On a pool cleaner the handle should stay upright by itself, and its right pivot should also shift along the body in steps and stay where the owner puts it. One part is to do both jobs.

The pivot is a plastic journal, 9.6 mm across, tapering to 9.3, and 11.6 long between two shoulders. It passes between two level rails, 18.8 mm apart, centred on its axis. Both rails have round notches, 5.3 mm across, centred 8 mm above and below that axis and repeated every 13.1 mm.

When the cleaner is lifted, up to 200 N pushes the journal against the upper rail. Everything is wet with chlorinated water and some sand. Volume: 10,000 a year. Shifting is done by hand, without tools.

Steps and friction would normally take a sprung detent and a brake. A squeezed rubber block gives both, with nothing to corrode. I press it in EPDM, which stands chlorinated water.

The block is 19.2 mm high, so the rails squeeze it by about 0.4 mm. At 22 mm wide it can't roll between them when the handle turns. The journal has to slip in the bore instead, and the bore is only 8.8 mm across. That grip is what holds the handle up; how far it may lean before it sinks needs a trial.

A rounded tooth, 5 mm across, stands on the top and bottom and drops about 1.1 mm into the notches. A firm push squeezes the teeth out and on to the next pair.

The block is 10.6 mm long, which fits between the shoulders. Under 200 N the journal presses on it with about 2 MPa.

The model, in FreeCAD:

```python
"""Skew block. Rubber, squeezed between the tub's rails, where it can't roll: its teeth click into their notches, and its grip on the journal keeps the handle upright.

z runs along the journal's axis, counted from the cleaner's middle; y is up."""

import FreeCAD as App
import Part
from FreeCAD import Vector

BOTH = (1, -1)
JOURNAL_D = 9.6
JOURNAL_X = (181.6, 193.2)
SKEW_BLOCK, TOOTH_D, TOOTH_Z = (22, 19.2), 5, 8  # the block's teeth stand about 1.1 deep in the rails' notches

start, end = JOURNAL_X[0] + 0.2, JOURNAL_X[1] - 0.8
width, height = SKEW_BLOCK
block = Part.makeBox(width, height, end - start, Vector(-width / 2, -height / 2, start))
block = block.makeFillet(2, [e for e in block.Edges if e.BoundBox.ZLength > 1])
teeth = [Part.makeCylinder(TOOTH_D / 2, end - start, Vector(0, s * TOOTH_Z, start)) for s in BOTH]
block = block.multiFuse(teeth).removeSplitter()
block = block.cut(Part.makeCylinder(JOURNAL_D / 2 - 0.4, end - start, Vector(0, 0, start)))

result = block
Part.show(result)
```
